A heavy panel turns about an upright axis, and a flanged bearing steadies its upper end. The bearing is to sit on a lintel of 100 x 100 mm square tube with an 8 mm wall and 12 mm corner radii, and needs a seat there that takes its screws. From the axis, the tube's front side is 48 mm forward and its rear side 52 mm back; a wall sheet, which goes on after the seat is welded, stands flush with the front side. The bearing's housing is 95 mm square and 14 mm thick at its flange, with four M10 x 25 screws on a 70 mm square. A 25 mm shaft passes down through the seat and turns half a turn at a time. An unbalanced casting of 30 kg, 540 mm off the axis, pushes the bearing sideways with about 210 N. Yearly need: 12.

The tube's wall is too thin and too rounded to carry the bearing's screws, so a plate is welded on top. S235 welds to the lintel without trouble and is laser cut.

Thickness follows from the screws. An M10 x 25 reaches 11 mm below the 14 mm flange. In 15 mm of plate it has more than one diameter of thread and stops short of the tube. The four threads go right through, so chips fall out.

The plate is 94 mm across the lintel. It stays 1 mm behind the wall sheet, and both long edges lie over the tube's rounded corners, which leaves a natural groove for the weld. Along the lintel it is 130 mm, so 17.5 mm stand out at each end of the housing, and the welds there stay clear of it.

The middle hole is 30 mm, 2.5 mm clear of the shaft all round. The 210 N is small; the bearing aligns itself if welding tilts the pad a little.

The model, in FreeCAD:

```python
"""Bearing pad."""

import FreeCAD as App
import Part
from FreeCAD import Vector

JOURNAL_D = 25
TOP_PAD = 15
TOP_BOLTS = 70


def corners(wide, high):
    return [(x * wide / 2, y * high / 2) for x in (-1, 1) for y in (-1, 1)]


def drill(part, spots, d, depth):
    """Cuts the holes out of the part that is being built; threads stand at their major diameter."""
    return part.cut([Part.makeCylinder(d / 2, depth, Vector(x, y, 0)) for x, y in spots])


wide, high = 130, 94
thick = TOP_PAD

part = Part.makeBox(wide, high, thick, Vector(-wide / 2, -high / 2, 0))
part = drill(part, [(0, 0)], JOURNAL_D + 5, thick)
part = drill(part, corners(TOP_BOLTS, TOP_BOLTS), 10, thick)

result = part
Part.show(result)
```
